- Steadies a floor-mounted roller conveyor lengthwise by tying the foot of a leg to the side rail.
- Datum: an M10 bolt through the leg, 69 mm above the floor.
- The upper M10 bolt, in a bracket under the rail, is 515 mm along the bed and 709 mm up. That is 876 mm away, at 54 degrees.
- Both seats lie in one vertical plane. The side facing away from the conveyor is free.
- Load: 1815 kg sliding on stopped rollers at a friction of 0.35 pushes the bed with 6.2 kN. Shared by four braces at 54 degrees, that is 6.2 / 4 / cos 54 = 2.6 kN each, pulling or pushing.
- Fitted on site with hand tools, after levelling on an uneven floor. Either bolt can be 1 mm out of place.
- Dry, dusty hall.
- 800 a year.

Pushing decides the section. A flat strip of 38 × 3 mm, 876 mm between bolts, buckles at about 0.23 kN, less than a tenth of the load. Folded into an angle of 38.1 × 38.1 × 3 mm, the same sheet has about 11,300 mm⁴ in its weakest direction and buckles at about 30 kN. The bolts pull on one leg only, which uses up part of that margin, but there is plenty.

The free leg points away from the conveyor, so the bolted leg lies flat on both seats. The holes are 13 mm, which gives an M10 bolt 1.5 mm each way. The outermost two are 876.3 mm apart and take the bolts. Seven more follow at each end, 38.1 mm apart.

It is S235 sheet, laser cut with its holes, folded once and powder coated. The holes end about 13 mm from the bend, so folding doesn't distort them.

The part in FreeCAD (millimetres):

```python
"""Knee brace. An angle along y; its holes lie on the y axis, with the origin midway between the two bolts. z points away from the conveyor."""

import math
import FreeCAD as App
import Part
from FreeCAD import Vector

IN = 25.4
GUARD_T = 3
BRACE_L = 36 * IN
BRACE_LEG = 1.5 * IN
BRACE_HOLES, BRACE_PITCH, BRACE_HOLE_D, BRACE_GAUGE = 8, 1.5 * IN, 13, 1 * IN
BRACE_SPAN = BRACE_L - BRACE_PITCH


def angle_section(across, up, t, radius):
    """A formed angle: its heel at the origin, one leg along +x, the other along z."""
    bend = radius + t  # both arcs are centred on (bend, bend)
    inner_mid = bend - radius * math.sqrt(0.5)
    outer_mid = bend - bend * math.sqrt(0.5)
    inner = Part.Arc(Vector(bend, 0, t), Vector(inner_mid, 0, inner_mid), Vector(t, 0, bend))
    outer = Part.Arc(Vector(0, 0, bend), Vector(outer_mid, 0, outer_mid), Vector(bend, 0, 0))
    edges = [
        Part.makeLine(Vector(bend, 0, 0), Vector(across, 0, 0)),
        Part.makeLine(Vector(across, 0, 0), Vector(across, 0, t)),
        Part.makeLine(Vector(across, 0, t), Vector(bend, 0, t)),
        inner.toShape(),
        Part.makeLine(Vector(t, 0, bend), Vector(t, 0, up)),
        Part.makeLine(Vector(t, 0, up), Vector(0, 0, up)),
        Part.makeLine(Vector(0, 0, up), Vector(0, 0, bend)),
        outer.toShape(),
    ]
    return Part.Face(Part.Wire(edges))


section = angle_section(BRACE_LEG, BRACE_LEG, GUARD_T, GUARD_T)
section.translate(Vector(-BRACE_GAUGE, -BRACE_L / 2, 0))
brace = section.extrude(Vector(0, BRACE_L, 0))

holes = [
    Part.makeCylinder(BRACE_HOLE_D / 2, GUARD_T + 2, Vector(0, end * (BRACE_SPAN / 2 - k * BRACE_PITCH), -1))
    for end in (-1, 1)
    for k in range(BRACE_HOLES)
]

result = brace.cut(Part.makeCompound(holes))
Part.show(result)
```
